- Outer shell of a servo motor. It holds the stator core, takes its torque of up to 30 N m to the base, and carries off about 80 W.
- Heights are from the motor's mounting face.
- Core: steel, 128.08 mm across, from 27 to 69 mm, held by shrinking. The winding end below it is 125.4 mm across.
- Base: a disc 120 mm across up to 8 mm, whose lowest 4 mm must stay free as a spigot, then a boss of 101.92 mm up to 15.5 mm.
- Six M4 screws rise through the base on a 110 mm circle, to 14.4 mm. Six machine screws between them may reach 10.5 mm.
- A 3 mm pin at radius 57 mm, 22.5° from a base screw, sets the angle.
- Top ring: 129.58 mm across, pressed in from 71 mm up. A cover of 133.4 mm begins at 75.7 mm.
- Limit: 135 mm across. Runs at about 100 °C.
- 1,500 a year.

The core must stay gripped when hot, and that decides the material. Aluminium would outgrow the core by about 0.11 mm at 80 K, more than the 0.08 mm of interference. S355 grows with it. The shrink stress is at most about 210,000 × 0.08 / 128 = 131 MPa.

It is turned from hollow bar, then drilled, tapped and nickel plated. The bore of 128 mm inside 135 mm leaves a wall of 3.5 mm. The core stands on a ledge with a bore of 126.4 mm, which clears the winding end by 0.5 mm a side. An undercut of 1.1 x 0.3 mm lets the core sit flat.

An inner rib from 8 to 16 mm, with a bore of 102 mm, centres the base's boss. Its 8 mm of thread takes 6.4 mm of each M4 screw. Reliefs 2.5 mm deep make room for the machine screws' tips. Near the top the outside tapers to 133.6 mm, to meet the cover's edge.

CAD program (build123d, mm):

```python
"""Housing. Its origin lies 4 mm above the motor's mounting face; names that end in _Z are heights above that face."""

from math import cos, radians, sin
from build123d import *

EDGE, FINE_EDGE = 0.5, 0.3  # lead-in chamfers
CLEAR = {2.5: 2.9, 3: 3.4, 4: 4.5}
DOWEL_D = 3
TIP_ROOM = 2.5  # relief behind each M4 x 8 mounting thread in the base, so that no machine screw bottoms
BODY_D = 135
SPIGOT_H = 4
RIM_Z, RIM_D, BAND_H = 75.5, 133.6, 3  # the bright band is a turned taper
RECESS_D = 120.5  # takes the base
RIB_D, RIB_Z, RIB_TOP_Z = 102, 8, 16  # inner rib: register and threads for the base
LEDGE_D = 126.4  # the stator stands on this ledge
RELIEF_W, RELIEF_DEEP = 1.1, 0.3  # undercut at the ledge
BASE_PCD = 110
BASE_SCREWS = 6
FRAME_DOWEL_R = 57
FRAME_DOWEL_ANGLE = 22.5
MOUNT_HOLES, MOUNT_ANGLE = 6, 30  # mounting face: M4 x 8 deep between the base's screws
RING_D = 129.5
RING_Z = 71
STATOR_D = 128
STACK_Z = 27
DOWN = (Align.CENTER, Align.CENTER, Align.MAX)


def polar(r, angle):
    return r * cos(radians(angle)), r * sin(radians(angle))


def circle_of(pcd, count, start=0):
    return [polar(pcd / 2, start + 360 * k / count) for k in range(count)]


BASE_SCREW_AT = circle_of(BASE_PCD, BASE_SCREWS)
MOUNT_AT = circle_of(BASE_PCD, MOUNT_HOLES, MOUNT_ANGLE)
FRAME_DOWEL_AT = [polar(FRAME_DOWEL_R, FRAME_DOWEL_ANGLE)]


def half_section(foot_z, *corners):
    """Half the section of a round piece, from (diameter, height) corners; the piece's origin lies at foot_z."""
    with BuildSketch(Plane.XZ) as section:
        Polygon(*[(d / 2, z - foot_z) for d, z in corners], align=None)
    return section.sketch


def rims(piece, foot_z, *corners):
    """The circular edges at these (diameter, height) corners."""
    return [e for e in piece.edges().filter_by(GeomType.CIRCLE) for d, z in corners
            if abs(2 * e.radius - d) < 1e-3 and abs(e.arc_center.Z + foot_z - z) < 1e-3]


def from_below(points, z):
    return Locations(*[Location((x, y, z), (180, 0, 0)) for x, y in points])


with BuildPart() as housing:
    revolve(half_section(
        SPIGOT_H, (RECESS_D, SPIGOT_H), (BODY_D, SPIGOT_H), (BODY_D, RIM_Z - BAND_H), (RIM_D, RIM_Z),
        (RING_D, RIM_Z), (RING_D, RING_Z), (STATOR_D, RING_Z), (STATOR_D, STACK_Z + RELIEF_W),
        (STATOR_D + 2 * RELIEF_DEEP, STACK_Z + RELIEF_W), (STATOR_D + 2 * RELIEF_DEEP, STACK_Z), (LEDGE_D, STACK_Z),
        (LEDGE_D, RIB_TOP_Z), (RIB_D, RIB_TOP_Z), (RIB_D, RIB_Z), (RECESS_D, RIB_Z)), Axis.Z)
    chamfer(rims(housing, SPIGOT_H, (BODY_D, SPIGOT_H), (RECESS_D, SPIGOT_H), (RIB_D, RIB_Z), (RIB_D, RIB_TOP_Z)), EDGE)
    chamfer(rims(housing, SPIGOT_H, (RING_D, RIM_Z), (STATOR_D, RING_Z)), FINE_EDGE)
    with from_below(BASE_SCREW_AT, RIB_Z - SPIGOT_H):
        Cylinder(4 / 2, RIB_TOP_Z - RIB_Z, align=DOWN, mode=Mode.SUBTRACT)
    with from_below(MOUNT_AT, RIB_Z - SPIGOT_H):
        Cylinder(CLEAR[4] / 2, TIP_ROOM, align=DOWN, mode=Mode.SUBTRACT)
    with from_below(FRAME_DOWEL_AT, RIB_Z - SPIGOT_H):
        Cylinder(DOWEL_D / 2, RIB_TOP_Z - RIB_Z, align=DOWN, mode=Mode.SUBTRACT)

result = housing.part
```
